- In a small three-way gas valve, this part loads the springs that press two PTFE seats onto the ball.
- Heights are from the ball's centre, along the stem.
- The valve's neck is tapped M10 x 1 from 7 mm up; the thread's core is 9 mm.
- Four disc springs, 8 mm outside, lie in series round the stem. Their top is at 8.9 mm when free and must be held at 8.3 mm, where they push back with 210 N. The uppermost one bears on its outer edge.
- A 4 mm stem turns through the middle and stands up to 27.5 mm, so any tool must reach past it.
- The handle's stop lug sweeps over the neck at 17.3 mm; stay below it.
- The load is set once at assembly and may be reset as the seats wear.
- Indoor air, dry gas. 400 a year.

A hollow screw can load the springs evenly and still let the stem through. Its 4.1 mm bore leaves 0.05 mm a side round the stem.

The thread is M10 x 1, so the springs' 0.6 mm of travel takes 0.6 of a turn past first touch, which is easy to set by eye. It runs from 9 to 16 mm up, and the top stays 1.3 mm under the handle's lug. With 5.6 mm of full thread, shear is about 210/(π × 9 × 5.6/2), or 3 MPa.

Below the thread a plain nose, 8.7 mm in diameter, reaches down to 8.3 mm. It covers the 8 mm edge of the top spring and still passes the 9 mm thread core.

The stem blocks a normal screwdriver, so a slot 1.5 mm wide and deep crosses the top for a forked one.

Brass C360 turns and threads cleanly from bar, and the slot is milled afterwards. Nickel plating keeps it from tarnishing.

The part in OpenSCAD (millimetres):

```openscad
// Packing bolt. Screwed down 0.6 of a turn past touching, it loads the springs that press the seats onto the ball

$fn = 96;
eps = 0.01;

THREAD_EDGE = 0.7;
SEAT_H = 5;
GLAND_H = 1.5;
DISC_FITTED = 0.45;
DISCS = 4;
DISC_Z = SEAT_H + GLAND_H;
BOLT_TIP_Z = DISC_Z + DISCS * DISC_FITTED;
BOLT_D = 10;
BOLT_Z = [9, 16];
BOLT_NOSE = 8.7;
BOLT_SLOT = 1.5;
STEM_HOLE = 4.1;

module bolt() {
    low = BOLT_Z[0];
    high = BOLT_Z[1];
    bore = STEM_HOLE / 2;
    nose = BOLT_NOSE / 2;
    r = BOLT_D / 2;

    difference() {
        rotate_extrude()
            polygon([
                [bore, BOLT_TIP_Z],
                [nose, BOLT_TIP_Z],
                [nose, low],
                [r, low + THREAD_EDGE],
                [r, high - THREAD_EDGE],
                [r - THREAD_EDGE, high],
                [bore, high]
            ]);

        // for a forked driver
        translate([-BOLT_D, -BOLT_SLOT / 2, high - BOLT_SLOT])
            cube([2 * BOLT_D, BOLT_SLOT, BOLT_SLOT + eps]);
    }
}

bolt();
```
